This plate carries the shoulder's pitch torque: up to 27 N m, in both directions, from the drive module down to the turning base. Datum is where the upright axis meets the base's underside. The pitch axis runs crosswise, 20 mm forward and 40 mm up. The module's output face looks outward at 27 mm from the datum, on the right as one looks forward, on both arms. It is 35 mm across, with six M3 threads 7 mm deep and two 3 mm pins on a 27 mm circle. Around it lies a clamp that moves with the arm; it has a 36 mm hole and its outer face is at 29.5 mm.

The base is an aluminium plate, 8 mm thick and 42 mm long, whose edge stands at 30 mm. You may put threads and holes in that edge. Mind the groove in the base's underside: it is 1.3 mm deep and 6.4 mm wide, on a 50 mm circle round the upright axis. A cable mount, 19 mm square, sticks to the outside. There's one on each arm, 80 a year.

Screws alone would let the joint creep as 27 N m reverses, so dowels carry the torque at the foot. Two 4 mm dowels stand 33 mm apart, each loaded with 27 / 0.033 = 820 N: 65 MPa in shear and about 35 MPa on a 6 mm thick hole. Their holes are reamed through cheek and base together. Three M4 screws between them only hold the joint shut.

I mill the cheek from 6061, 6 mm thick. It is a 25 mm radius disc round the pitch axis that runs down on tangents to a 50 mm wide foot.

A 34 mm boss, 3 mm high, reaches through the clamp's hole to the output face. The plate itself so stays 0.5 mm off the moving clamp. Six M3 heads are sunk 3.5 mm, which leaves 5.5 mm under them, and an M3 x 10 screw holds 4.5 mm deep. Two 3.1 mm holes take the output's pins. A blind 18 mm pocket lightens the middle and leaves a 1.6 mm skin outside.

The part in OpenSCAD (millimetres):

```openscad
// Shoulder drive cheek.

$fn = 180;
eps = 0.01;

CLEAR_M3 = 3.4;
CLEAR_M4 = 4.5;
CAP_HEAD_M3 = 5.5;
BIG = [57, 52];
OUTPUT_PROUD = 1;
OUTPUT_PCD = 27;
BOSS_D = 34;
DOWEL_HOLE = 3.1;
PIN_SEAT = 3.98;
SHOULDER = [20, 40];
STOP_GROOVE = [6.4, 1.3];
CHEEK_T = 6;
CLAMP_T = 3.5;
JOINT_GAP = 0.5;
POCKET_FLOOR = 1.6;
LIGHTENING_D = 18;
SHOULDER_T = 8;
SHOULDER_HALF = 25;
DRIVE_SCREW_PITCH = 10;
SHOULDER_DOWEL_SPAN = 33;

FORK_INSIDE = BIG[1] / 2 + CLAMP_T + JOINT_GAP;  // half the gap between shoulder or elbow cheeks
FORK_OUTSIDE = FORK_INSIDE + CHEEK_T;
HEAD_SINK = 3.5;
DRIVE_SCREWS = [for (k = [-1, 0, 1]) [k * DRIVE_SCREW_PITCH, (SHOULDER_T + STOP_GROOVE[1]) / 2]];
SHOULDER_DOWELS = [for (s = [1, -1]) [s * SHOULDER_DOWEL_SPAN / 2, SHOULDER_T / 2]];

reach = CLAMP_T + JOINT_GAP - OUTPUT_PROUD;
HUB_FACE = FORK_INSIDE - reach;

function ring(pcd, count, start = 0, centre = [0, 0]) =
    [for (k = [0 : count - 1])
        centre + pcd / 2 * [cos(start + 360 * k / count), sin(start + 360 * k / count)]];

function unit(v) = v / norm(v);

// Where a line from p touches a disc
function tangent_point(radius, p, centre, turn) =
    let (d = p - centre,
         a = atan2(d[1], d[0]) + turn * acos(radius / norm(d)))
    centre + radius * [cos(a), sin(a)];

// Centre of the arc that rounds corner p between its neighbours a and b
function round_centre(a, p, b, r) =
    let (u = unit(a - p), v = unit(b - p))
    p + (u + v) * r / abs(u[0] * v[1] - u[1] * v[0]);

// A disc, and the polygon that leaves it on two tangents; the points run clockwise.
// The third number of a point rounds that corner.
module lever(radius, points, centre = [0, 0]) {
    corners = [for (p = points) [p[0], p[1]]];
    last = len(points) - 1;
    path = concat(
        [tangent_point(radius, corners[0], centre, 1)],
        corners,
        [tangent_point(radius, corners[last], centre, -1)]
    );
    hull() {
        translate(centre) circle(radius);
        for (i = [0 : last])
            translate(round_centre(path[i], path[i + 1], path[i + 2], points[i][2]))
                circle(points[i][2]);
    }
}

module drill(places, d, bottom, top) {
    for (p = places)
        translate([p[0], p[1], bottom])
            cylinder(d = d, h = top - bottom);
}

module lead_in(places, d, level, size = 0.3) {
    for (p = places)
        translate([p[0], p[1], level - size])
            cylinder(r1 = d / 2, r2 = d / 2 + size + eps, h = size + eps);
}

// The boss that is dowelled and screwed to a module's output
module drive_hub_boss() {
    translate([SHOULDER[0], SHOULDER[1], HUB_FACE])
        cylinder(d = BOSS_D, h = reach + eps);
}

module drive_hub_holes() {
    screws = ring(OUTPUT_PCD, 6, 0, SHOULDER);
    drill(screws, CLEAR_M3, HUB_FACE - eps, FORK_OUTSIDE + eps);
    drill(screws, CAP_HEAD_M3 + 0.6, FORK_OUTSIDE - HEAD_SINK, FORK_OUTSIDE + eps);
    drill(ring(OUTPUT_PCD, 2, 90, SHOULDER), DOWEL_HOLE, HUB_FACE - eps, FORK_OUTSIDE + eps);
    drill([SHOULDER], LIGHTENING_D, HUB_FACE - eps, FORK_OUTSIDE - POCKET_FLOOR);
}

module shoulder_drive_cheek() {
    // Drawn in x and z; heights run toward -y
    rotate([90, 0, 0])
        difference() {
            union() {
                translate([0, 0, FORK_INSIDE])
                    linear_extrude(height = CHEEK_T)
                        lever(25, [[SHOULDER_HALF, -1, 3], [-SHOULDER_HALF, -1, 2], [-SHOULDER_HALF, 14, 5]], SHOULDER);
                drive_hub_boss();
            }
            drill(DRIVE_SCREWS, CLEAR_M4, FORK_INSIDE - eps, FORK_OUTSIDE + eps);
            drill(SHOULDER_DOWELS, PIN_SEAT, FORK_INSIDE - eps, FORK_OUTSIDE + eps);
            lead_in(SHOULDER_DOWELS, PIN_SEAT, FORK_OUTSIDE);
            drive_hub_holes();
        }
}

shoulder_drive_cheek();
```
